Needed: 8 a year of a retainer for the bearings of a lift screw, used at both ends of the screw.

- It lies on a block whose bearing seat is 26 mm across and open at the top. At the upper end the bearing's outer ring is flush with the block.
- The block offers four M3 threads at ±13.5 and ±11 mm from the screw's axis. The block reaches 18 mm from the axis on its nearest side.
- A nut turning with the screw stands on the inner ring. It measures 18.5 mm across its corners and must not rub.
- When the lift is driven onto its lower stop, the outer ring pushes up with as much as 1,000 N.
- At the foot, a rubber stop ring of 28 mm outside and 21 mm inside diameter is glued on top.

The hole decides this part. It has to clear a nut of 18.5 mm and still hold a 26 mm outer ring. At 21 mm it leaves 1.25 mm round the nut's corners and laps the ring by 2.5 mm. It also matches the bore of the rubber stop.

The outline is a 35 mm square, which stays inside the block's near edge at 18 mm and gives the 28 mm stop ring a full seat. Four 3.4 mm holes take the M3 screws, each with 1,000 / 4 = 250 N at worst.

It is a flat piece, so it is laser-cut from 2 mm 6061-T6 sheet and anodised. The screws stand close to the ring they hold down, which keeps the bending short. The same plate fits both ends of the screw.

CAD program (CadQuery, mm):

```python
"""Bearing cover."""

import cadquery as cq


def grid(xs, ys):
    return [(x, y) for x in xs for y in ys]


def pair(a, middle=0):
    return (middle - a, middle + a)


CLEAR = {3: 3.4, 4: 4.5, 5: 5.5, 6: 6.6, 8: 9}
PLATE_R = 2
LIP_6000 = 21
COVER_S = 35
COVER_T = 2
COVER_HOLES = grid(pair(13.5), pair(11))


cover = (
    cq.Workplane("XY")
    .box(COVER_S, COVER_S, COVER_T, centered=(True, True, False))
    .edges("|Z")
    .fillet(PLATE_R)
    .faces(">Z")
    .workplane(origin=(0, 0, COVER_T))
    .hole(LIP_6000)
    .pushPoints(COVER_HOLES)
    .hole(CLEAR[3])
)

result = cover
```
